We need the removable underside of a small camera drone. Use body coordinates: nose toward -y, belly face at z = 5.

It fills an opening 29.4 mm wide from the body's front wall at y = -39.5 to y = 3.6, which narrows to 8.2 mm, ends at y = 14.1, and runs up that wall to z = 13.1. These widths hold at the belly face; from there the opening's edges lean in by 3 degrees as they rise. Screw bosses face down at (±11.8, -1.4), z = 7.3, and at (±13.2, -42), z = 19.3. It carries a 0.7 W video board, underside z = 10.2, with holes at (±8.3, -33) and (±8.3, -8.5). A camera under that board looks down at (0, -23.7); its barrel is 6.5 mm across and ends at z = 3.8.

A tilting camera drum has its axis along x at y = -50.3, z = 19.3. The body holds the upper half of its 7.5 mm journals, at x = ±8.8 to ±11.2; you hold the lower half. An O-ring of 1 mm cord, in a groove 6 mm across at its floor, sits on each journal and keeps the tilt by friction in the bore. The drum's ribbon passes inward at z = 13 to 14.6. The board needs air. 100,000 a year.

One ABS moulding closes the belly, carries the board and completes the drum's bearings, so both cameras go in as one tested group.

- The floor is 1 mm thick. Four posts lift the board to z = 10.2, and slots with about 220 mm² of open area let air reach it.
- A collar with a 6.6 mm hole surrounds the downward lens. Its rim ends at z = 3.4, 0.4 mm beyond the lens, so a flat obstacle meets the rim first.
- The front wall stops at z = 13, which leaves the ribbon its way in.
- Two fork arms reach forward to the drum. Each ends in half a 7.7 mm bore, open at the axis, so the drum is laid in from above and the body closes the bearing.
- Ears beside the fork take the front screws close to the bearings. The rear screw heads sink into pockets.
- The outline leans 3 degrees, so the plate enters its opening freely and centres as it seats.

The model, in build123d:

```python
"""Belly plate."""

import math
from build123d import *

SIDES = (1, -1)  # left, right; the nose points to -y
DRAFT, SHUT_OFF = 1.0, 3.0  # degrees: of walls; of the plate's outline
THIN = 1.0  # of the floor and the foot of the front wall
CUT, KEEP = Mode.SUBTRACT, Mode.INTERSECT
SMALL_PILOT = 1.1
SMALL_CLEAR = 1.6
SMALL_SINK = 2.9
SMALL_BOSS = 3.2
BELLY_Z = 5
BILGE = 2.5
CHEST_Y = -39.5
RAIL_X = 11.8
PLATE = [(14.6, -41), (14.6, 3.5), (10.2, 3.5), (9, 7), (4, 9.5), (4, 14)]
PLATE_TOP = 13
PLATE_SCREW = (RAIL_X, -1.4)
PLATE_SEAT = 7.3
PLATE_SUNK = 0.25  # the foot of its front wall, on whose lean the mould parts
VENT_W, VENT_PITCH, LONG_VENTS = 1.2, 2.4, [(-17, -2), (-35, -30.5)]
SIDE_VENTS = [(12.8, -16.4, -10, 1.7), (12.8, -27.5, -21.5, 1.7), (10.4, -12.4, -8.3, VENT_W), (10.4, -19.8, -15.7, VENT_W), (10.4, -26.5, -22.5, VENT_W), (11.2, -34.5, -30, VENT_W)]
DOWN_EYE_Y, DOWN_EYE_Z = -23.7, 3.4
TILT_AT = (0, -50.3, 19.3)
JOURNAL_D, JOURNAL_X, FORK_R = 7.5, (8.8, 11.2), 6.2
DRUM_END = 16.5
LENS_D = 6.5
FORK_SCREW, FORK_BACK = (13.2, -42), CHEST_Y - 0.4
MODULE_BASE = 2.4
MODULE_LONG = 6.4
VIDEO_Z = DOWN_EYE_Z + 0.4 + MODULE_LONG
VIDEO_HOLES = [(s * 8.3, y) for y in (-33, -8.5) for s in SIDES]


def lean(height, angle=DRAFT):
    return abs(height) * math.tan(math.radians(angle))


def rect(x0, x1, y0, y1):
    return [(x0, y0), (x1, y0), (x1, y1), (x0, y1)]


def handed(points, side):
    return [(side * x, y) for x, y in points]


def both(point):
    return [(side * point[0], point[1]) for side in SIDES]


def whole(half):
    return half + handed(half, -1)[::-1]


def shifted(points, by, closed=False):
    """A chain of points moved to its left, with mitred corners."""
    chain = [Vector(*p) for p in points]
    ways = [(b - a).normalized() for a, b in zip(chain, chain[1:] + chain[:closed])]
    pairs = zip([ways[-1] if closed else ways[0], *ways], ways + [ways[-1]] * (not closed))
    return [(p.X - by * (a + b).Y / (1 + a.dot(b)), p.Y + by * (a + b).X / (1 + a.dot(b))) for p, (a, b) in zip(chain, pairs)]


def inset(points, by):
    area = sum(a[0] * b[1] - b[0] * a[1] for a, b in zip(points, points[1:] + points[:1]))
    return shifted(points, by if area > 0 else -by, closed=True)


def plan(points, z):
    return Face(Wire.make_polygon([(x, y, z) for x, y in points]))


def elevation(points, x):
    return Face(Wire.make_polygon([(x, y, z) for y, z in points]))


def block(points, z0, z1, mode=Mode.ADD, draft=DRAFT):
    """A plan drawn from z0 to z1, where the draft has narrowed it."""
    loft([plan(points, z0), plan(inset(points, lean(z1 - z0, draft)), z1)], ruled=True, mode=mode)


def across(points, half=60, mode=Mode.ADD):
    """A side view (y, z) drawn right across."""
    extrude(elevation(points, -half), amount=2 * half, dir=(1, 0, 0), mode=mode)


def posts(spots, d, z0, z1, mode=Mode.ADD, draft=0.6):
    """Round bosses, pins or cored holes of diameter d at z0, narrower at z1."""
    with Locations(*[Plane((x, y, z0), z_dir=(0, 0, z1 - z0)) for x, y in spots]):
        if draft:
            Cone(d / 2, d / 2 - lean(z1 - z0, draft), abs(z1 - z0), align=(Align.CENTER, Align.CENTER, Align.MIN), mode=mode)
        else:
            Cylinder(d / 2, abs(z1 - z0), align=(Align.CENTER, Align.CENTER, Align.MIN), mode=mode)


def holes(spots, d, z0, z1):
    posts(spots, d, z0, z1, CUT, draft=0)


def chest_y(z):
    return CHEST_Y - (z - BELLY_Z - BILGE) * lean(1)


def journal(mode, half=DRUM_END):
    """The bore for the camera drum, which squeezes the friction rings by 15%."""
    with Locations(Location(TILT_AT, (0, 90, 0))):
        Cylinder(JOURNAL_D / 2 + 0.1, 2 * half, mode=mode)


def plate_line():
    """The belly plate's outer face, from the top of its front wall to its tab."""
    return [(chest_y(PLATE_TOP), PLATE_TOP), (CHEST_Y + PLATE_SUNK, BELLY_Z + BILGE - PLATE_SUNK), (CHEST_Y + BILGE, BELLY_Z), (PLATE[-1][1] + 1, BELLY_Z)]


_, tilt_y, tilt_z = TILT_AT
outer = plate_line()
with BuildPart() as fork:
    with BuildSketch(Plane.YZ.offset(-20)):
        with Locations((tilt_y, tilt_z)):
            Circle(FORK_R)
        Polygon((tilt_y, tilt_z), (tilt_y + 3, tilt_z - 4.5), (CHEST_Y + 0.3, BELLY_Z + 5), (CHEST_Y + 0.3, PLATE_TOP), outer[0], (FORK_BACK, tilt_z), align=None)
    extrude(amount=40)
    block(rect(*JOURNAL_X, tilt_y - 10, CHEST_Y + 2), tilt_z, BELLY_Z, KEEP, draft=0.6)
    block(rect(JOURNAL_X[1] - 0.5, FORK_SCREW[0] + 2, FORK_SCREW[1] - 2.2, FORK_BACK), tilt_z - 1.2, tilt_z, draft=0)
    journal(CUT)
    holes([FORK_SCREW], SMALL_CLEAR, tilt_z - 2, tilt_z)
    mirror(about=Plane.YZ)
with BuildPart() as plate:
    inner = shifted(outer, THIN)
    across([*outer, *inner[:0:-1], (inner[1][0] - lean(5), PLATE_TOP)], 20)
    block(whole(PLATE), BELLY_Z, PLATE_TOP, KEEP, SHUT_OFF)
    add(fork.part)
    posts([(0, DOWN_EYE_Y)], 12, BELLY_Z, DOWN_EYE_Z, draft=45)
    posts([(0, DOWN_EYE_Y)], LENS_D + 2.2, BELLY_Z + THIN, VIDEO_Z - MODULE_BASE)
    holes([(0, DOWN_EYE_Y)], LENS_D + 0.1, DOWN_EYE_Z, VIDEO_Z)
    posts(VIDEO_HOLES, SMALL_BOSS, BELLY_Z + THIN, VIDEO_Z)
    holes(VIDEO_HOLES, SMALL_PILOT, BELLY_Z + THIN + 0.3, VIDEO_Z)
    posts(both(PLATE_SCREW), SMALL_SINK + 2, BELLY_Z + THIN, PLATE_SEAT, draft=0)
    holes(both(PLATE_SCREW), SMALL_SINK, BELLY_Z, PLATE_SEAT - THIN)
    holes(both(PLATE_SCREW), SMALL_CLEAR, BELLY_Z, PLATE_SEAT)
    with BuildSketch(Plane.XY.offset(BELLY_Z)):
        for y0, y1 in LONG_VENTS:
            with Locations((0, (y0 + y1) / 2)), GridLocations(VENT_PITCH, 0, 6, 1):
                SlotOverall(y1 - y0, VENT_W, rotation=90)
        for x, y0, y1, wide in SIDE_VENTS:
            with Locations(*both((x, (y0 + y1) / 2))):
                Rectangle(wide, y1 - y0)
    extrude(amount=THIN, mode=CUT)
    with BuildSketch(Plane.XY.offset(BELLY_Z)):
        with Locations((0, PLATE[-1][1] - 2.4)), GridLocations(0, 1.7, 1, 3):
            Rectangle(7, 0.9)
    extrude(amount=-0.5)

result = plate.part
```
